Job: anchor one 0.8 mm carbon rod to the top face of a pouch cell in a small spinning drone.

Requirements, measured from the middle of the cell's top face (x lengthwise, z out of the face):

- the rod's axis passes through (-8, 1, 1.55) and rises towards (0.08, -0.67, 0.74);
- the pull along the rod reaches 5 N at the top spin speed;
- a 0.7 g cell connector, lashed to the rod about 11 mm from this end, bends it in the spin;
- the cell is 35 × 18 mm, and its foil is soft and must not be peeled at an edge;
- the cell slides in under the piece after the rod is in place;
- as little mass and visible area as possible;
- ten a year.

Foil holds well against an even pull and badly against peeling, so the line of the rod should meet the glue near the middle of the pad. Followed down to the face, the rod's axis arrives at about (-8.2, 2.4). I centre a round sole at (-8, 2), which is 0.4 mm away.

The sole is 8 mm across and 0.8 mm thick, with a rounded upper edge. Of the 5 N, 3.7 N lifts the foil: 3.7/50 mm² = 0.07 MPa on average. Bending in the rod raises that at the edge, which a spin test has to check.

A 3.4 mm knob carries a tapered boss with a drilled 0.9 mm bore that holds 3.5 mm of the rod. The flat underside lets the cell slide in before the glue.

It is printed in PA12 powder, which needs no tooling for the slanted boss.

The model, in FreeCAD:

```python
"""Rear pad.

The origin is the middle of the sole's underside, at (-8, 2, 0.05) from the middle of the cell's top face; the axes are the cell's.
"""

import FreeCAD as App
import Part
from FreeCAD import Vector

GLUE = 0.05  # bond line
REAR_CELL = App.Placement(
    Vector(6.3, 44.6, 29.2),
    App.Rotation(Vector(1, 0, 0), 2) * App.Rotation(Vector(0, 1, 0), 26) * App.Rotation(Vector(0, 0, 1), 29),
)
MOTOR = Vector(37.6, 7.3, 63)
ROD_STEP = 0.1
SOCKET_D, SOCKET_LEAD, DRILL_POINT = 0.9, 0.3, 0.27  # every socket is a drilled bore, closed all round the rod
BOSS_TIP_D, BOSS_ROOT_D = 2.4, 2.8
CELL_T = 5
CELL_FACE = CELL_T / 2 + GLUE
PAD_D, PAD_T, PAD_KNOB_D = 8, 0.8, 3.4
PAD = REAR_CELL * App.Placement(Vector(-8, 2, CELL_FACE), App.Rotation())
PAD_KNOB = Vector(0, -1, 1.5)

# A rod's end: it aims at point, stops at stop and leaves its boss at reach
# Rear motor tie
MOTOR_POINT, MOTOR_STOP = Vector(-1.2, 4.6, -2.6), 0.2
PAD_REACH, PAD_STOP = 3.8, 0.3


def rod_line(a, b, first_stop, last_stop):
    """Where a rod starts, the way it points, and its cut length."""
    way = (b - a).normalize()
    length = ROD_STEP * round(((b - a).Length - first_stop - last_stop) / ROD_STEP)
    return a + way * first_stop, way, length


def drill(mouth, d, depth, lead=SOCKET_LEAD):
    """A drilled hole with its point and its lead-in, from a plane whose z points out of it."""
    r = d / 2
    point_l = DRILL_POINT * d / SOCKET_D
    point = Part.makeCone(0, r, point_l, Vector(0, 0, -depth - point_l))
    bore = Part.makeCylinder(r, depth - lead, Vector(0, 0, -depth))
    lead_in = Part.makeCone(r, r + 2 * lead, 2 * lead, Vector(0, 0, -lead))
    hole = point.multiFuse([bore, lead_in])
    return hole.transformed(mouth.toMatrix())


start, way, length = rod_line(MOTOR + MOTOR_POINT, PAD.multVec(PAD_KNOB), MOTOR_STOP, PAD_STOP)
tip = PAD.inverse().multVec(start + way * length)
out = PAD.Rotation.inverted().multVec(way * -1)
mouth = App.Placement(PAD_KNOB + out * PAD_REACH, App.Rotation(Vector(0, 0, 1), out))
depth = (mouth.Base - tip).Length + GLUE

sole = Part.makeCylinder(PAD_D / 2, PAD_T)
rim = [e for e in sole.Edges if abs(e.CenterOfMass.z - PAD_T) < 1e-6]
sole = sole.makeFillet(PAD_T / 3, rim)

knob = Part.makeSphere(PAD_KNOB_D / 2, PAD_KNOB)
boss = Part.makeCone(BOSS_ROOT_D / 2, BOSS_TIP_D / 2, PAD_REACH, PAD_KNOB, out)
part = sole.multiFuse([knob, boss]).removeSplitter()

# the face that is glued to the cell
below = Part.makeBox(2 * PAD_D, 2 * PAD_D, PAD_D, Vector(-PAD_D, -PAD_D, -PAD_D))
part = part.cut(below).removeSplitter()

part = part.cut(drill(mouth, SOCKET_D, depth))

result = part.removeSplitter()
Part.show(result)
```
